A hand-held temperature probe hangs in a stand by this collar, which also joins its steel sheath to its plastic grip. Datum: the collar's underside, on the sheath's axis.

- The sheath is a 6 mm stainless tube. It runs right through and has to end flush with the collar's top, joined tightly enough to keep steam out.
- The underside rests on a flat holder, round a hole countersunk to 8.2 mm.
- The grip is 19 mm outside and 45 mm long, and its mouth has to start 14 mm above the datum.
- A cable sleeve with a 10.5 mm flange stands on the collar's top end, inside the grip.

People pull the grip sideways at its far end, with up to 10 N. The probe is dipped in hot liquids up to 150 °C. 3,000 a year.

Steam, hot liquid and a tight joint to a stainless tube point to stainless 304. The collar is turned from 15 mm hexagon bar. Its 6.1 mm bore leaves 0.05 mm a side round the sheath, a gap that silver brazing fills along the whole 39 mm.

At the bottom a 12 mm neck, 8 mm high, rests on the holder; inside its chamfer a land 1.4 mm wide bears round the countersink. Above it, 6 mm of the hexagon stays as the shoulder that the grip meets at 14 mm.

The grip is pressed on a seat 25 mm long. A 10 N pull at the grip's far end acts 32 mm from the seat's middle, and the long seat answers it with a couple of only about 20 N. The first 8 mm are 12 mm across and knurled to bite. Beyond that the seat steps down and tapers from 11.7 to 11.3 mm, so it pilots the grip and follows a moulded bore's draft.

The part in FreeCAD (millimetres):

```python
"""Probe collar."""

import math

import FreeCAD as App
import Part
from FreeCAD import Vector

PRESS_FIT = 0.09  # knurls are drawn plain; their crests bite 0.2 to 0.3 on the diameter
NECK_D, NECK_H, HEX_AF, HEX_H, HEX_CHAMFER = 12, 8, 15, 6, 1.2
COLLAR_BORE, GRIP_BORE, GRIP_SEAT = 6.1, 12, 25
GRIP_KNURL_L, GRIP_PILOT = 8, (11.6, 11.2)  # beyond the knurl the seat steps down and tapers with the grip's draft
COLLAR_H = NECK_H + HEX_H + GRIP_SEAT


def turned(*profile):
    """Revolves a closed (radius, z) profile about z."""
    points = [Vector(r, 0, z) for r, z in profile]
    face = Part.Face(Part.makePolygon(points + points[:1]))
    return face.revolve(Vector(0, 0, 0), Vector(0, 0, 1), 360)


bore, neck, flat, seat = COLLAR_BORE / 2, NECK_D / 2, HEX_AF / 2, (GRIP_BORE + PRESS_FIT) / 2
shoulder, (root, end) = NECK_H + HEX_H, ((d + PRESS_FIT) / 2 for d in GRIP_PILOT)
corner = flat / math.cos(math.radians(30))
corners = [Vector(corner * math.cos(math.radians(a)), corner * math.sin(math.radians(a)), 0) for a in range(0, 360, 60)]
hexagon = Part.Face(Part.makePolygon(corners + corners[:1]))
collar = hexagon.extrude(Vector(0, 0, COLLAR_H)).common(
    turned((bore, 0), (neck - 0.5, 0), (neck, 0.5), (neck, NECK_H), (flat - 0.5, NECK_H), (flat + 1.5, NECK_H + HEX_CHAMFER),
           (flat + 1.5, shoulder - HEX_CHAMFER), (flat - 0.5, shoulder), (seat, shoulder), (seat, shoulder + GRIP_KNURL_L),
           (root, shoulder + GRIP_KNURL_L + 0.5), (end, COLLAR_H - 0.5), (end - 0.5, COLLAR_H), (bore, COLLAR_H))
)

result = collar
Part.show(result)
```
